The colder stage of a helium cold head, from 80 K down to 20 K, stores heat in 230 g of fine lead shot, and this body contains the shot while stroking 25 mm at 72 rpm in a 30 mm bore. Depths run from the warm face of the plug that closes it: the plug has a 26.9 mm shoulder at 35.9 mm and a 23.9 mm tenon down to 45 mm, and two seal rings run against the body's upper face; the shot lies between two 2 mm pads, each backed by a 1 mm plate 23.8 mm across. The cylinder's floor comes as near as 139 mm, the 39 mm above it being bare copper of 30.2 mm bore that the helium must sweep; drive force is at most 210 N, and 300 bodies are required each year.

Phenolic laminate keeps heat from creeping down the body: at about 0.2 W/m·K the wall leaks 0.2 × 0.000236 × 60 / 0.073 = 0.04 W. The body is turned from rod.

A 24 mm bore takes the plates. At a packing of about 62%, 230 g of lead fills 33 cm³, or 73 mm of that bore. The plug's tenon enters for 9.1 mm and is bonded there; even the full 210 N shears the glue by only 210 / 686 mm² = 0.3 MPa. The flat upper face also forms the lower side of the seal groove.

At the cold end the bore narrows to 18 mm, which leaves a 3 mm shelf for the plate and a 5 mm deep chamber under it. Six 3 mm holes lead the gas out sideways. There the body is 28.8 mm across instead of 29.6, so the gas runs down a 0.7 mm gap along the bare copper.

The body ends at 138 mm, 1 mm clear of the floor. Its thinnest section, 199 mm², sees 1 MPa.

The part in FreeCAD (millimetres):

```python
"""Second displacer."""

import FreeCAD as App
import Part
from FreeCAD import Vector
from math import cos, radians, sin


def polar(r, *angles):
    return [(r * cos(radians(a)), r * sin(radians(a))) for a in angles]


SLIP = 0.1
BORE_2 = 30
STAGE_2 = 140
RUN_GAP = 0.4
SWEEP_GAP = 1.2
OUTLETS = range(30, 360, 60)
LINK_GAP = 2
DISPLACER_2_L = STAGE_2 - LINK_GAP
SHOT_D, SHOT_SUMP, SHOT_SUMP_H, SHOT_OUTLET, SHOT_END, PLUG_HEAD, PLUG_L = 24, 18, 5, 3, DISPLACER_2_L - 14, 30, 45
SEAL_SLOT = 3
SEAL_W = SEAL_SLOT - SLIP
EXPANDER_W = 2 * SEAL_W
COLD_SLOT = EXPANDER_W + SLIP


def disc(d, z0, z1):
    return Part.makeCylinder(d / 2, z1 - z0, Vector(0, 0, z0))


def cross_hole(d, z, r0, r1, angles=(0,)):
    return [Part.makeCylinder(d / 2, r1 - r0, Vector(x * r0, y * r0, z), Vector(x, y, 0))
            for x, y in polar(1, *angles)]


body = disc(BORE_2 - RUN_GAP, PLUG_HEAD + COLD_SLOT, SHOT_END - 2)
body = body.fuse(disc(BORE_2 - SWEEP_GAP, PLUG_L, DISPLACER_2_L))  # the gas sweeps the heat station through this gap
body = body.removeSplitter()
body = body.makeChamfer(1, [e for e in body.Edges if abs(e.CenterOfMass.z - DISPLACER_2_L) < 0.001])
body = body.cut(disc(SHOT_D, PLUG_HEAD, SHOT_END))
body = body.cut(disc(SHOT_SUMP, PLUG_HEAD, SHOT_END + SHOT_SUMP_H))
body = body.cut(cross_hole(SHOT_OUTLET, SHOT_END + SHOT_SUMP_H / 2, SHOT_SUMP / 2 - 1, BORE_2, OUTLETS))

result = body.removeSplitter()
Part.show(result)
```
